- This bracket hangs a safety laser scanner beside the suspension of a robot cart. The scan plane is only 50 mm above the floor, so it must be adjustable for level by about 2° and then stay put.
- Datum: the axis of a pivot pin in the frame's hanger plate. The plate's outer face is upright and lengthwise.
- Hanger: a 6 mm dowel 32 mm above the pin, between two M6 threads at ±36 mm. The pin is 30 mm across; its end must stay uncovered so that the pin can drop out downward.
- Scanner: 0.6 kg. Its upright back face lies 135 mm along from the pin and 22 mm inboard of the hanger's face. It has a 10 mm spigot 12 mm above the pin's axis, between two M5 threads at ±24 mm.
- A suspension beam moves 44 mm inboard of the hanger's face.
- Shocks of 5 g; wet floors; 600 a year.

The scanner's height and level matter most, so both bends are upright. A bending error can then only turn the scan fan sideways; it can't tilt the plane.

The bracket is a strip of 4 mm S355, 52 mm high, laser-cut, bent, tumbled and powder-coated. A 60° crank brings it inboard from the hanger's face to the scanner's back, still 18 mm clear of the beam.

It hangs on the dowel through a 6.3 mm hole. The two M6 screws pass upright slots 9 mm long, so the bracket turns about the dowel by about 2° either way before it is clamped. On the scanner's side, a 10.3 mm hole takes the spigot and two plain holes the screws.

At 5 g the scanner pulls with 29 N, about 99 mm beyond the nearer screw. Over the 43 × 4 mm left beside that screw's slot, that is 25 MPa. A round-topped cut-out, 36 mm wide, leaves 3 mm round the pin's end.

The model, in build123d:

```python
"""Side scanner bracket, in place on the cart's right side: x runs outward from the cart's middle, z upward from the floor, and the pin's axis meets the hanger's face at (499, -305, 100). Its bends are upright, and can't tilt the scan plane."""

import math
from build123d import *

ROCKER_X = 405
PIVOT_Y, PIVOT_Z = 305, 100  # the pin's axis: its distance along from the cart's middle, and its height above the floor
PIVOT_D = 30
HANGER_T = 20
HANGER_GAP = 148
SCANNER_BRACKET_T = 4
SIDE_SCANNER_AT = (517, -440, 130)
SIDE_SCANNER = (80, 80, 62)
SIDE_SCANNER_MOUNT = 18
SIDE_SCANNER_PITCH = 48
SIDE_SCANNER_SPIGOT = (10, 3)
SIDE_BRACKET_H, SIDE_BRACKET_EDGE, SIDE_BRACKET_CRANK, SIDE_BRACKET_AIR = 52, 14, 60, 3
SIDE_BRACKET_RISE, SIDE_BRACKET_PITCH, SIDE_BRACKET_SLOT = 32, 72, 9  # a dowel between two screws in a hanger, so far above the pivot
DOWEL_D = 6
LOCATING_PLAY = 0.3
CLEAR = {3: 3.4, 4: 4.5, 5: 5.5, 6: 6.6, 8: 9, 10: 11, 16: 17.5}  # ISO 273, medium
BOTH = (-1, 1)


def tan(degrees):
    return math.tan(math.radians(degrees))


def bent_strip(points, radii, thickness):
    """The section of a strip whose one face follows the points, round these radii; the metal lies to their left."""
    with BuildSketch(mode=Mode.PRIVATE) as section:
        with BuildLine():
            FilletPolyline(*points, radius=radii)
            offset(amount=thickness, side=Side.LEFT)
        make_face()
    return section.sketch


SIDE_BRACKET_DOWEL, SIDE_BRACKET_SCREWS = (0, SIDE_BRACKET_RISE), [(s * SIDE_BRACKET_PITCH / 2, SIDE_BRACKET_RISE) for s in BOTH]
HANGER_FACE = Plane.YZ.offset(ROCKER_X + HANGER_GAP / 2 + HANGER_T).location * Pos(-PIVOT_Y, PIVOT_Z)
SIDE_SCANNER_BACK = Pos(-SIDE_SCANNER[0] / 2, 0, -SIDE_SCANNER_MOUNT) * Rot(0, -90, 0)
SIDE_SCANNER_SCREWS = [(0, s * SIDE_SCANNER_PITCH / 2) for s in BOTH]

t, (x, y, _), top = SCANNER_BRACKET_T, SIDE_SCANNER_AT, PIVOT_Z + SIDE_BRACKET_RISE + SIDE_BRACKET_EDGE
outer, inner = HANGER_FACE.position.X, x - SIDE_SCANNER[0] / 2 - t
heel = y + SIDE_SCANNER[1] / 2 + 3 * t * tan(SIDE_BRACKET_CRANK / 2)
knee = heel + (outer - inner) / tan(SIDE_BRACKET_CRANK)
root, tip = SIDE_BRACKET_PITCH / 2 + SIDE_BRACKET_EDGE - PIVOT_Y, y - SIDE_SCANNER_PITCH / 2 - SIDE_BRACKET_EDGE
with BuildPart() as bracket:
    section = bent_strip([(outer, root), (outer, knee), (inner, heel), (inner, tip)], [2 * t, 3 * t], t)
    extrude(Pos(0, 0, top) * section, amount=SIDE_BRACKET_H, dir=(0, 0, -1))
    with BuildSketch(HANGER_FACE):
        with Locations((0, -PIVOT_D / 2)):  # the pivot pin drops out past it
            SlotCenterToCenter(PIVOT_D, PIVOT_D + 2 * SIDE_BRACKET_AIR, rotation=90)
        with Locations(SIDE_BRACKET_DOWEL):
            Circle((DOWEL_D + LOCATING_PLAY) / 2)
        with Locations(*SIDE_BRACKET_SCREWS):  # slots, to level the scan plane about the dowel
            SlotOverall(SIDE_BRACKET_SLOT, CLEAR[6], rotation=90)
    extrude(amount=t, mode=Mode.SUBTRACT)
    with BuildSketch(Pos(SIDE_SCANNER_AT) * SIDE_SCANNER_BACK):
        Circle((SIDE_SCANNER_SPIGOT[0] + LOCATING_PLAY) / 2)
        with Locations(*SIDE_SCANNER_SCREWS):
            Circle(CLEAR[5] / 2)
    extrude(amount=t, mode=Mode.SUBTRACT)

result = bracket.part
```
